- 120 a year, for a robot's pedestal in a workshop.
- The piece joins the pedestal's column to the steel bed below and passes on all the robot's forces.
- Datum: the column's axis, at the bed's surface.
- Column: four upright steel walls, 12 mm thick, that form a box 376 mm square outside.
- Bed: six M16 threads at (±260, ±225) and (0, ±225).
- Load: 5.7 kN m of tilting in any direction, 5.6 kN m of twist when the robot overruns its swing, and the weight of a 230 kg robot with a 20 kg tool.
- The screws are tightened from above with the column in place.

The column has to be welded to this piece, so I take S235 plate, laser cut to 600 x 520 mm with 6 mm corners. That leaves 35 mm from the nearest screws to the edge and 25 mm between the middle screws' heads and the wall, enough for a tool.

Tilting forward about the front edge, three screws pull at 485 mm: 5,700 / 0.485 / 3 = 3.9 kN each. The corner screws stand √(72² + 37²) = 81 mm from the column's corner, which bends a strip 180 mm wide by 316 N m, or 26 MPa at 20 mm thickness. Strength isn't the question; the thickness keeps the robot's foot stiff.

The screw holes are 18 mm. A 280 mm hole in the middle takes out 9.7 kg and still leaves 36 mm of plate inside the walls for the weld.

The part in build123d (millimetres):

```python
"""Pedestal foot."""

from build123d import *

def corners(wide, high):
    """Centres of a rectangular pattern of four."""
    return [(i * wide / 2, j * high / 2) for i in (-1, 1) for j in (-1, 1)]


CLEAR = {3: 3.4, 4: 4.5, 5: 5.5, 6: 6.6, 8: 9, 10: 11, 12: 13.5, 16: 18}
CENTRE = [(0, 0)]
PLATE_T = 20
PEDESTAL_FOOT = (600, 520)
PEDESTAL_BOLTS = corners(520, 450) + [(0, -225), (0, 225)]
WAYS = {"+X": (1, 0, 0), "-X": (-1, 0, 0), "+Y": (0, 1, 0), "-Y": (0, -1, 0), "+Z": (0, 0, 1), "-Z": (0, 0, -1)}


def at(way, x=0, y=0, z=0):
    """The work plane through a point that looks that way."""
    return Plane((x, y, z), x_dir=(0, 1, 0) if way[1] == "X" else (1, 0, 0), z_dir=WAYS[way])


def oblong(plane, wide, high, radius=0, spots=CENTRE):
    """A rectangle with round corners."""
    with BuildSketch(plane) as sketch:
        with Locations(*spots):
            RectangleRounded(wide, high, radius) if radius else Rectangle(wide, high)
    return sketch.sketch


def sunk(plane, spots, steps):
    """Round cuts into a face; steps is their (radius, depth) contour."""
    contour = [(0, 0), *steps, (0, steps[-1][1])]
    cutter = Solid.revolve(Face(Wire.make_polygon([(r, 0, -depth) for r, depth in contour])), 360, Axis.Z)
    add([cutter.moved(plane.location * Pos(*spot)) for spot in spots], mode=Mode.SUBTRACT)


def bored(plane, d, depth, spots=CENTRE, lead=0):
    """Flat-bottomed or through bores, with a lead-in chamfer."""
    sunk(plane, spots, ([(d / 2 + lead, 0)] if lead else []) + [(d / 2, lead), (d / 2, depth)])


with BuildPart() as foot:
    extrude(oblong(Plane.XY, *PEDESTAL_FOOT, 6), PLATE_T)
    bored(at("+Z", z=PLATE_T), CLEAR[16], PLATE_T, PEDESTAL_BOLTS)
    bored(at("+Z", z=PLATE_T), 280, PLATE_T)

result = foot.part
```
